Operators start, stop and check a greenhouse robot at a panel on its sloping front. Measure s up the slope from its lower edge and x from the centreline, in mm.

- The slope is a 3 mm sheet, 620 wide and 164 long, with an opening from x -277 to 277 and s 16 to 134. All that reaches behind the panel must pass it.
- Controls in standard 22 mm holes: emergency stop with a 60 mm disc, key switch, USB socket and three push buttons with 30 mm bezels. Their nuts are 31 across corners. Gloved hands use them, and nobody may take a start button for the stop.
- Charge meter: cutout 56 x 28, face 62 x 34.
- Camera pocket behind: mouth 102 x 48, centred at x 0, s 82, with M3 fixings at x ±69. No screw heads in front.
- Sealed against spray by 1.5 mm foam squeezed to 1 mm.
- Quantity: 10 a year.

All devices clamp to a thin flat plate, so this is 2 mm 5052-H32, laser cut with every cutout in one go. At 586 x 154 mm it overlaps the opening by 16 mm at the sides and bottom and 20 at the top. Sixteen M3 screws, at most 96 mm apart along the long edges, press the foam evenly.

The controls share one row at s 113. Their nuts reach s 129, inside the opening's edge at 134. The stop is alone at the far left, x -226, 63 mm from the key switch, so its disc stays free. The three buttons are on the other side at 52 mm pitch, which leaves 22 mm between bezels for a gloved finger. The meter sits below them.

The camera's window matches the pocket's mouth. Flush M3 studs pressed in beside it hold the pocket, so the front stays smooth.

The part in build123d (millimetres):

```python
"""Control panel."""

from build123d import *

SHEET = 2
PANEL_HALF, PANEL_HEIGHT = 293, 154
PANEL_PITCH, PANEL_EDGE, PANEL_ROWS = 96, 286, (7.5, 75, 143)
PANEL_SCREWS = [(x, s) for s in PANEL_ROWS[::2] for x in (-PANEL_EDGE, *(k * PANEL_PITCH for k in range(-2, 3)), PANEL_EDGE)] + [(side * PANEL_EDGE, PANEL_ROWS[1]) for side in (-1, 1)]
CONTROL_HOLE = 22.3
CONTROL_ROW = 113
CONTROLS_X = {"stop": -226, "key": -163, "socket": -118, "red": 116, "green": 168, "yellow": 220}
CAMERA_S, CAMERA_WINDOW = 82, (102, 48)
BRACKET_STUD = 69
METER_AT = (168, 57)
METER_CUTOUT = (56, 28)
CLEARANCE = {2: 2.4, 3: 3.4, 4: 4.5, 5: 5.5, 6: 6.6, 8: 9}

with BuildPart() as panel:
    with BuildSketch():
        RectangleRounded(2 * PANEL_HALF, PANEL_HEIGHT, 2, align=(Align.CENTER, Align.MIN))
        with Locations(PANEL_SCREWS):
            Circle(CLEARANCE[3] / 2, mode=Mode.SUBTRACT)
        with Locations([(x, CONTROL_ROW) for x in CONTROLS_X.values()]):
            Circle(CONTROL_HOLE / 2, mode=Mode.SUBTRACT)
        with Locations((0, CAMERA_S)):
            RectangleRounded(*CAMERA_WINDOW, 1.5, mode=Mode.SUBTRACT)
            with GridLocations(2 * BRACKET_STUD, 0, 2, 1):
                Circle(1.5, mode=Mode.SUBTRACT)  # flush M3 studs
        with Locations(METER_AT):
            Rectangle(*METER_CUTOUT, mode=Mode.SUBTRACT)
    extrude(amount=SHEET)

result = panel.part
```
